This part closes the rear of a steel control cabinet, 914 mm wide and 2,413 mm high, that stands against a wall. It goes on last. Positions are from the middle of the shell's bottom edge.

- The shell offers M6 nuts at ±435 across, at seven heights from 96.5 to 2,316.5 in steps of 370, and at ±185, 22 up.
- Two M6 studs stand out of the shell at ±185, 2,391 up. Nuts and studs may lie 0.8 mm off their places.
- The roof's flange hangs down to 2,368 inside.
- Two wire runs cross the inner face at 2,013 and 75 up. Their saddles take 6 mm rivets and may be 250 apart at most.
- A 26 kg inner plate hangs on six M8 weld studs on this part.
- A crane lifts it by two M12 eye bolts; our weld nuts have 14.7 mm pilots.
- Indoor use; 150 a year.

The back has to carry wiring and a 26 kg plate, and go on in one lift. A flat sheet of 3 mm mild steel does this: laser cut, then powder coated once its studs and nuts are welded on. It needs no folds, because the shell's flanges stiffen its edges.

It measures 894 × 2,393, which keeps it 10 mm inside the shell's outline all round and leaves 12 mm from the screw lines to its edge. It weighs 0.894 × 2.393 × 0.003 × 7,850 = 50 kg, too much to hold while starting screws, so it first hangs on the two studs.

All eighteen fixing holes are 8 mm. Round an M6 that allows 1 mm in any direction, enough for the 0.8 mm scatter as long as the back is at its true height. Hanging on the studs it sits 1 mm low, which uses up that room: with the studs 0.8 low and a nut 0.8 high, the screw is 1 + 0.8 + 0.8 - 1 = 1.6 mm short of entering. So before the screws are started the back must be raised to its true height, by up to 1 + 0.8 = 1.8 mm, with the crane or on packers that hold its lower edge 10 mm above the shell's, and kept there until they hold. Two 14.8 mm holes at 2,323 up locate the lifting nuts, clear below the roof's flange. Each wire run gets four 6.2 mm holes, 220 apart.

The model, in build123d:

```python
"""Back. A fixed wall that carries wiring on its saddles; all service is through the door. It is hoisted by two eye bolts on its outer face."""

from build123d import *

WIDTH = 914
HEIGHT = 2413
SHEET = 3
FLANGE = 45
BACK_MARGIN, BACK_SCREW_LINE, BACK_SCREW_PITCH = 10, 22, 370
BACK_SCREWS = ([(hand * (WIDTH / 2 - BACK_SCREW_LINE), HEIGHT / 2 + k * BACK_SCREW_PITCH) for hand in (-1, 1) for k in range(-3, 4)]
               + [(hand * BACK_SCREW_PITCH / 2, BACK_SCREW_LINE) for hand in (-1, 1)])
BACK_HOLE = 8  # for M6, with room for the welded shell's scatter
BACK_STUDS = [(hand * BACK_SCREW_PITCH / 2, HEIGHT - BACK_SCREW_LINE) for hand in (-1, 1)]
BACK_LIFTING = [(y, HEIGHT - 2 * FLANGE) for y, _ in BACK_STUDS]  # nuts for eye bolts, clear below the roof's flange
SADDLE_HOLE = 6.2
SADDLE_ROWS = (75, 365, 748, 1127, 1251, 1630, 2013, 2293)
TRUNK_Z, EARTH_RUN_Z, CROSSING_PITCH = SADDLE_ROWS[-2], SADDLE_ROWS[0], 220  # the harness and the station earth cross the back on saddles
CROSSING_SADDLES = [k * CROSSING_PITCH for k in (-1.5, -0.5, 0.5, 1.5)]
WELD_NUT_PILOT = (14.8, 1.2)

with BuildPart() as back:
    with BuildSketch():
        with Locations((0, HEIGHT / 2)):
            RectangleRounded(WIDTH - 2 * BACK_MARGIN, HEIGHT - 2 * BACK_MARGIN, 3)
        with Locations(*[(y, z) for y in CROSSING_SADDLES for z in (TRUNK_Z, EARTH_RUN_Z)]):
            Circle(SADDLE_HOLE / 2, mode=Mode.SUBTRACT)
        with Locations(*BACK_SCREWS, *BACK_STUDS):
            Circle(BACK_HOLE / 2, mode=Mode.SUBTRACT)
        with Locations(*BACK_LIFTING):
            Circle(WELD_NUT_PILOT[0] / 2, mode=Mode.SUBTRACT)
    extrude(amount=SHEET)

result = back.part
```
